This part links a robot arm's last joint to its tool flange and houses a 46 mm round board on three M2.5 screws (38 mm circle, from 30°); heights run from the joint's screw ring toward the tool, angles from a hand-guiding button. The joint's 64 mm flange (63.1 mm at its end, O-ring at 3.5 mm) enters to 5 mm, with eight radial countersunk M3 screws from 22.5° and a 3 mm pin at 0°, −2.5 mm, inside a 72.8 mm seal ring that stands on a shoulder at 4 mm and a 70 mm housing recess that runs from −4.3 to −6 mm; the 63 mm tool flange seats at 34 mm on eight M3 screws, 4.2 mm deep on a 55 mm circle, and a 3 mm pin at 180°. At 26 mm sit the M12 × 1 button (16 mm bezel, 2 mm high) and, at 90°, an M8 × 1 socket with an 11 mm hexagon; wires enter through a 14 mm grip, torque peaks at 36 N m; 1,000 a year.

Two round sockets on one axis call for turning: 6061-T6 bar, 75 mm across, with the side features milled and drilled afterwards and the whole anodised.

A 7 mm web divides the body. It holds the wire grip in a 14 mm bore and the threads for the board's screws. The room above is 48 mm wide, 1 mm clear all round the board, and leaves 10 mm of wall for the button's thread.

The button sits on a floor at 34 mm radius, so along the arm its 2 mm bezel ends 1.5 mm below the skin and a flat surface passes over it. Across the arm the skin curves away, and the recess's sides reach only 36.3 mm. On a floor at 34.5 mm the bezel would end at 36.5 mm, and a table's edge lying crosswise could still reach the button; at 34 mm it ends at 36 mm, 0.3 mm below the sides. The M8 socket's hexagon needs a flat, and a matching flat is milled opposite.

The tool flange's M3 threads reach down beside the button. Starting them at 22.5° puts the button between two of them, with 3 mm of metal on each side. At the joint, eight screws share the peak torque: 36 / (0.032 × 8) = 141 N each. A 3 mm hole at −45° marks zero.

The model, in CadQuery:

```python
"""Tool body."""

import cadquery as cq

PITCH = 0.5
CLEARANCE = 3.4
LEAD_IN, BREAK = 0.5, 0.3
LIP_BACK, LIP_FRONT, NOSE = 4, 3.8, 5.5
REBATE = 1.6
NOSE_STEP = 3.4
SOCKET_WALL = 6
SOCKET_DEPTH = 5
RING_HEAD = 6.7
RING_SINK = 0.15
SINK_RUN_OUT = 1
RING_DEBURR = 3.9
KEY_SUNK = 3.8
KEY_SLOT = 3.05
KEY_FLOOR = 0.7
SEAL_STEP = 0.4
SEAL_RAMP = (-2.1, -2.8)
DOWEL = 3

WRIST_R = 38
RING_SCREWS = 8
SOCKET_R = WRIST_R - SOCKET_WALL
SOCKET_SEAL_R = SOCKET_R - SEAL_STEP
BOARD_SCREW = 2.5

TOOL_R, TOOL_LENGTH, TOOL_CHAMFER = 37.5, 39, 2
TOOL_FLAT, TOOL_FLAT_START, PORT_LEVEL = 35, 17, 26
BUTTON_RECESS_R = 9
BUTTON_BEVEL = 1.4
BUTTON_SEAT = 34  # keeps the bezel below the recess's sides, where the round skin is lowest
BUTTON_THREAD = 12
BUTTON_LENGTH = 14
ZERO_HOLE, ZERO_HOLE_DEPTH, ZERO_HOLE_ANGLE = 3, 6, -45
SOCKET_THREAD = 8
SOCKET_LENGTH = 13
TOOL_WEB, TOOL_ROOM_R, TOOL_WAY_R = 12, 24, 7
TOOL_BOARD_CIRCLE_R = 19
TOOL_BOARD_ANGLE = 30
FLANGE_CIRCLE_R = 27.5
FLANGE_SCREW_ANGLE = 22.5
FLANGE_SPIGOT = 5
FLANGE_SCREW = 3
FLANGE_DEPTHS = (5.2, 6.2)
FLANGE_PIN_ANGLE = 180
ISO_RIM_R = 31.5


def holes(radius, count, z, start, diameter, depth):
    """Holes on a bolt circle, drilled down from z."""
    return (
        cq.Workplane("XY", origin=(0, 0, z))
        .polarArray(radius, start, 360, count)
        .circle(diameter / 2)
        .extrude(-depth)
    )


def tool_body_section():
    """Half section of the body: (r, z) corners."""
    seat = TOOL_LENGTH - FLANGE_SPIGOT
    rebate, nose = WRIST_R - REBATE, WRIST_R - NOSE_STEP
    return [
        (TOOL_R, LIP_BACK),
        # The socket's lip, from the foot of its rebate over the nose to the floor of its bore.
        (rebate, LIP_BACK),
        (rebate, -LIP_FRONT),
        (nose, -LIP_FRONT),
        (nose, -NOSE),
        (SOCKET_R + LEAD_IN, -NOSE),
        (SOCKET_R, -NOSE + LEAD_IN),
        (SOCKET_R, -SEAL_RAMP[0]),
        (SOCKET_SEAL_R, -SEAL_RAMP[1]),
        (SOCKET_SEAL_R, SOCKET_DEPTH),
        # The way through the web, the room behind it and the flange's seat.
        (TOOL_WAY_R, SOCKET_DEPTH),
        (TOOL_WAY_R, TOOL_WEB - LEAD_IN),
        (TOOL_WAY_R + LEAD_IN, TOOL_WEB),
        (TOOL_ROOM_R, TOOL_WEB),
        (TOOL_ROOM_R, seat),
        (ISO_RIM_R, seat),
        (ISO_RIM_R, TOOL_LENGTH - BREAK),
        (ISO_RIM_R + BREAK, TOOL_LENGTH),
        (TOOL_R - TOOL_CHAMFER, TOOL_LENGTH),
        (TOOL_R, TOOL_LENGTH - TOOL_CHAMFER),
    ]


def ring_screw():
    """One of the lip's screw holes, along X, countersunk outside and deburred in the bore."""
    hole_r = CLEARANCE / 2
    sink_r = RING_HEAD / 2 + RING_SINK + SINK_RUN_OUT
    deburr_r = RING_DEBURR / 2 + 0.1
    outside = WRIST_R - REBATE + SINK_RUN_OUT
    inside = SOCKET_R - 0.1
    return (
        cq.Workplane("XZ")
        .polyline([
            (outside - SOCKET_WALL, 0),
            (outside - SOCKET_WALL, hole_r),
            (inside, hole_r),
            (inside, deburr_r),
            (inside + deburr_r - hole_r, hole_r),
            (outside - sink_r + hole_r, hole_r),
            (outside, sink_r),
            (outside, 0),
        ])
        .close()
        .revolve(360, (0, 0, 0), (1, 0, 0))
    )


def countersunk_ring(body):
    """The lip's screw holes, deburred in the bore, and the slot for the flange's pin."""
    slot = cq.Workplane("XY", origin=(SOCKET_R, 0, -KEY_FLOOR)).rect(2 * SOCKET_WALL, KEY_SLOT).extrude(-NOSE)
    body = body.cut(slot)
    screw = ring_screw()
    for k in range(RING_SCREWS):
        body = body.cut(screw.rotate((0, 0, 0), (0, 0, 1), 360 * (k + 0.5) / RING_SCREWS))
    return body


def make_tool_body():
    seat = TOOL_LENGTH - FLANGE_SPIGOT
    body = cq.Workplane("XZ").polyline(tool_body_section()).close().revolve(360, (0, 0, 0), (0, 1, 0))

    # Flats on both sides
    flats = (
        cq.Workplane("XY", origin=(0, 0, TOOL_FLAT_START))
        .pushPoints([(0, TOOL_FLAT + 2.5), (0, -TOOL_FLAT - 2.5)])
        .rect(2 * TOOL_R, 5)
        .extrude(TOOL_LENGTH)
    )
    body = body.cut(flats)

    # Button: recess, bevel and thread
    button = cq.Workplane("YZ", origin=(BUTTON_SEAT, 0, PORT_LEVEL))
    body = body.cut(button.circle(BUTTON_RECESS_R).extrude(5))
    bevel_height = 2 * BUTTON_BEVEL + 2
    bevel = cq.Solid.makeCone(
        BUTTON_RECESS_R - 1,
        BUTTON_RECESS_R + 2 * BUTTON_BEVEL + 1,
        bevel_height,
        cq.Vector(TOOL_R - bevel_height / 2, 0, PORT_LEVEL),
        cq.Vector(1, 0, 0),
    )
    body = body.cut(cq.Workplane(obj=bevel))
    thread = (
        cq.Workplane("YZ", origin=(BUTTON_SEAT, 0, PORT_LEVEL))
        .circle(BUTTON_THREAD / 2)
        .extrude(-BUTTON_LENGTH)
    )
    body = body.cut(thread)

    # Socket and zero hole
    socket = (
        cq.Workplane("XZ", origin=(0, TOOL_FLAT, PORT_LEVEL))
        .circle(SOCKET_THREAD / 2)
        .extrude(SOCKET_LENGTH)
    )
    zero_hole = (
        cq.Workplane("YZ", origin=(TOOL_R + 1, 0, PORT_LEVEL))
        .circle(ZERO_HOLE / 2)
        .extrude(-(ZERO_HOLE_DEPTH + 1))
        .rotate((0, 0, 0), (0, 0, 1), ZERO_HOLE_ANGLE)
    )
    body = body.cut(socket).cut(zero_hole)

    # Flange screws and pin, and the board's screws
    thread_depth, drilled = FLANGE_DEPTHS
    body = (
        body
        .cut(holes(FLANGE_CIRCLE_R, 8, seat, FLANGE_SCREW_ANGLE, FLANGE_SCREW, thread_depth))
        .cut(holes(FLANGE_CIRCLE_R, 8, seat, FLANGE_SCREW_ANGLE, FLANGE_SCREW - PITCH, drilled))
        .cut(holes(FLANGE_CIRCLE_R, 1, seat, FLANGE_PIN_ANGLE, DOWEL, KEY_SUNK))
        .cut(holes(TOOL_BOARD_CIRCLE_R, 3, TOOL_WEB, TOOL_BOARD_ANGLE, BOARD_SCREW, TOOL_WEB - SOCKET_DEPTH))
    )
    return countersunk_ring(body)


result = make_tool_body()
```
